On top of a drone's outrunner motor this cap joins three turning things: the magnet ring, the shaft and the propeller. Counted from the motor's mounting face, the ring is 92 mm outside and 88 mm inside and ends at 33 mm, and the magnets inside it end at 28 mm; a spacer on the 12 mm shaft ends at 38 mm, above which the shaft is 12.03 mm across for a press fit, and the shaft's 16 mm head starts at 46 mm; the propeller's hub also lies at 46 mm, with four M3 screws on a 23 mm circle. Coils below reach up to 30 mm and out to a radius of 40 mm, and they need cooling air. The cap passes 4.2 N m and 120 N of lift at 3,750 rpm, is gripped by hand when propellers are changed, and is needed 1,200 times a year.

At 3,750 rpm the ring must run true to the shaft, so the spigot for the ring and the shaft's bore are turned in one chucking, in 6061.

The spigot is 87.95 mm across and 3.5 mm long, and is bonded in the ring. The torque puts 4.2 / 0.044 = 95 N on about 970 mm² of glue, only 0.1 MPa. The hub is 34 mm across and 8 mm thick from the spacer to the propeller, enough for the press fit and for the M3 threads.

Between hub and rim the crown is a shallow cone, 3 to 4 mm thick, that stays clear of the coils. Six windows with 7 mm ribs let air through. The rim has a 0.5 mm chamfer, and tumbling breaks the windows' edges, because a hand holds the cap there. Anodising follows, with the seats masked.

The part in FreeCAD (millimetres):

```python
"""Bell cap."""

import math
import FreeCAD as App
import Part
from FreeCAD import Vector

LEAD_IN = 0.5


def sin(a):
    return math.sin(math.radians(a))


def cos(a):
    return math.cos(math.radians(a))


def round_about(r, count, start=0):
    return [(r * cos(start + 360 * k / count), r * sin(start + 360 * k / count)) for k in range(count)]


MOTOR_D = 92
HUB_SCREWS = round_about(11.5, 4, 45)
SHAFT_D = 12
BEARING_W = 6
SPACER_L = 13
RING_Z, RING_BORE = (4.5, 33), 88
BELL_SEAT = 2 * (BEARING_W + SPACER_L)
BELL_TOP = 46
BELL_HUB = 34
BELL_CROWN = 42
BELL_RIM, BELL_BREAK = RING_Z[1] + 3, 0.5  # the rim's edge is broken, since a hand holds the bell there
WINDOWS, WINDOW_R, WINDOW_RIB, WINDOW_CORNER = 6, (25, 40), 7, 3.5


def revolved(outside, inside):
    """A turned piece, from its outside and inside outlines (radius, z), both with z rising."""
    points = [Vector(r, 0, z) for r, z in outside + inside[::-1]]
    section = Part.Face(Part.makePolygon(points + points[:1]))
    return section.revolve(Vector(0, 0, 0), Vector(0, 0, 1), 360)


def window_cutter():
    """One cooling window, about +x."""
    half = 180 / WINDOWS
    r_in, r_out = WINDOW_R
    # the sides run parallel to the middle of the ribs
    a_in = half - math.degrees(math.asin(WINDOW_RIB / 2 / r_in))
    a_out = half - math.degrees(math.asin(WINDOW_RIB / 2 / r_out))
    p1 = Vector(r_in * cos(a_in), -r_in * sin(a_in), 0)
    p2 = Vector(r_out * cos(a_out), -r_out * sin(a_out), 0)
    p3 = Vector(p2.x, -p2.y, 0)
    p4 = Vector(p1.x, -p1.y, 0)
    outline = Part.Wire([
        Part.LineSegment(p1, p2).toShape(),
        Part.Arc(p2, Vector(r_out, 0, 0), p3).toShape(),
        Part.LineSegment(p3, p4).toShape(),
        Part.Arc(p4, Vector(r_in, 0, 0), p1).toShape(),
    ])
    window = Part.Face(outline).extrude(Vector(0, 0, BELL_TOP))
    corners = [e for e in window.Edges if e.BoundBox.ZLength > 1]
    return window.makeFillet(WINDOW_CORNER, corners)


def cut_windows():
    window = window_cutter()
    return [window.rotated(Vector(0, 0, 0), Vector(0, 0, 1), 360 * k / WINDOWS) for k in range(WINDOWS)]


SPIGOT_R, SPIGOT_Z = RING_BORE / 2 - 0.025, RING_Z[1] - 3.5
BELL_OUTSIDE = [(SPIGOT_R - 0.3, SPIGOT_Z), (SPIGOT_R, SPIGOT_Z + 0.3), (SPIGOT_R, RING_Z[1]), (MOTOR_D / 2, RING_Z[1]), (MOTOR_D / 2, BELL_RIM - BELL_BREAK), (MOTOR_D / 2 - BELL_BREAK, BELL_RIM),
                (BELL_HUB / 2, BELL_CROWN), (BELL_HUB / 2, BELL_TOP - LEAD_IN), (BELL_HUB / 2 - LEAD_IN, BELL_TOP)]
BELL_INSIDE = [(SPIGOT_R - 2, SPIGOT_Z), (SPIGOT_R - 2, RING_Z[1] + 0.5), (BELL_HUB / 2, BELL_SEAT), (SHAFT_D / 2, BELL_SEAT), (SHAFT_D / 2, BELL_TOP)]

cap = revolved(BELL_OUTSIDE, BELL_INSIDE)
cap = cap.cut(cut_windows())
cap = cap.cut([Part.makeCylinder(1.5, BELL_TOP + 1, Vector(x, y, 0)) for x, y in HUB_SCREWS])

result = cap
Part.show(result)
```
